Twigs catch on the spray nozzles and turn them. This part shields the three nozzles on one side of the mast and also limits how far each can be tilted.

The nozzles pivot on a square stainless 304 pipe, 20 x 20. Heights from the lowest pivot: 0, 140 and 280; the pipe's top end is at 298. The pivot axes point rearward, 10 inboard of the pipe's outer side. Each nozzle's body ends 21 behind the pipe's rear face; its neck, 12 across, points outward, 12 behind that face, and its tip is 28 from the pivot axis.

Swing must end at:
- lowest: 30 degrees down, 45 up
- middle: 45 both ways
- highest: 45 down, 30 up

A branch may push sideways with 100 N anywhere on it. Crop-protection mix drips over it. Two per robot, a left and a right: 120 a year.

One flat strip can stop the swing and shield the nozzle bodies if it stands on edge beside the nozzles and the necks pass through notches. It doesn't shield the tips: they stand 28 - 12 = 16 mm out of it, where twigs would catch and turn them as far as the stops. So a ramp of 2 mm sheet, 50 mm high, stands on the strip ahead of each notch, rising to 28 mm from the pivot axis, level with the tips, so that twigs slide past as the robot drives forward. When it backs up, twigs can still catch on the tips from behind and turn them as far as the stops. I ask the designer of the mast's rubber wiper to cut it clear of the ramps: beside the pipe, its opening must end 29.5 mm from the pivot axis, as at the necks, not 13. The ramp must rise no further: the opening that the mast sinks through ends 53 mm from the pivot axis, and the 53 - 28 = 25 mm left is the least that doesn't crush a finger. I laser cut strip and ramps from 2 mm 304, weld the ramps along the strip's front edge, and weld the strip to the pipe's outer side, lapping 18 mm. That gives the ramps 20 mm to climb 16, a slope of 39 degrees; a lap of 6 mm would leave them 8, and 63 degrees, where rough twigs would stick. The ramps end almost 3 mm ahead of the necks, so the nozzles swing freely behind them.

The strip stands 22 mm behind the pipe's rear face, 1 mm more than the nozzle bodies. It runs 33 mm past the end pivots.

The notch ends are the stops. The strip's outer face is 12 mm from the pivot, so a 12 mm neck at 45 degrees touches at 12 tan 45° + 6 / cos 45° = 20.5 mm, and at 30 degrees at 13.9 mm. The notches are open to the rear, so nozzles go on and off with the strip in place.

The end teeth are the weakest, 19 mm wide: 100 × 22 / (19 × 2² / 6) = 174 MPa, just under 304's yield of about 200. That holds for the lower one. The upper one has less behind it: the pipe ends 15 mm short of the strip's end, so a push on the tooth's outer corner bends it on a slanting line across the pipe's corner. With a lap of only 6 mm, the worst line would lie at 45°, and 100 × 24.9 / (14.3 × 2² / 6) = 261 MPa would bend the tooth for good. With 18 mm, that line is almost twice as long, and the worst one lies 15° off the pipe's edge: 100 × 24.5 / (19.8 × 2² / 6) = 186 MPa, also just under the yield. A ramp pushed square on at its free edge bears 100 × 25.6 / (50 × 2² / 6) = 77 MPa. The guard's upper half mirrors its lower half, so the same part, turned end for end, serves left and right.

CAD program (CadQuery, mm):

```python
"""Nozzle guard. Keeps twigs off the nozzle bodies and leads them past the tips; the ends of its notches stop the nozzles' swing.

x is up, with the lowest pivot at 620; y is to the rear, from the pipe's rear face; z is outward, from the pipe's outer side.
"""

import math
import cadquery as cq

HEADER = 20
NOZZLE_Z = (620, 760, 900)
BANJO_W = 18
SEAT_RISE = 2
NOZZLE_SWING = ((-30, 45), (-45, 45), (-45, 30))  # degrees down and up from level; any further, and the spray would hit the robot
NECK_D, GUARD_T, GUARD_H, GUARD_LAP, GUARD_END = 12, 2, SEAT_RISE + BANJO_W + 2, 18, 33
NOZZLE_REACH = 28  # from the pivot axis to the tip
RAMP_H, RAMP_TOP, RAMP_END = 50, NOZZLE_REACH - HEADER / 2, 2  # level with the tips; any higher, and the sinking mast could crush a finger


def block(x, y, z, radius):
    """A box over three (from, to) spans, with its upright edges rounded."""
    return (
        cq.Workplane("XY", origin=(x[0], y[0], z[0]))
        .box(x[1] - x[0], y[1] - y[0], z[1] - z[0], centered=False)
        .edges("|Z")
        .fillet(radius)
    )


def notch_end(swing):
    return (HEADER / 2 + GUARD_T) * math.tan(swing) + math.copysign(NECK_D / 2, swing) / math.cos(swing)


slope = math.atan2(RAMP_TOP - GUARD_T, GUARD_LAP + RAMP_END)
ramp = [(-GUARD_LAP, GUARD_T), (GUARD_T / math.sin(slope) - GUARD_LAP, GUARD_T),
        (RAMP_END + GUARD_T * math.sin(slope), RAMP_TOP - GUARD_T * math.cos(slope)), (RAMP_END, RAMP_TOP)]  # (y, z), welded on at the strip's front edge

guard = block((NOZZLE_Z[0] - GUARD_END, NOZZLE_Z[-1] + GUARD_END), (-GUARD_LAP, GUARD_H), (0, GUARD_T), 3)
for z, swings in zip(NOZZLE_Z, NOZZLE_SWING):
    notch = [z + notch_end(math.radians(swing)) for swing in swings]
    guard = guard.cut(block(notch, (0, 2 * BANJO_W), (0, GUARD_T), 1))
    guard = guard.union(
        cq.Workplane("YZ", origin=(z - RAMP_H / 2, 0, 0)).polyline(ramp).close().extrude(RAMP_H)
    )

result = guard
```
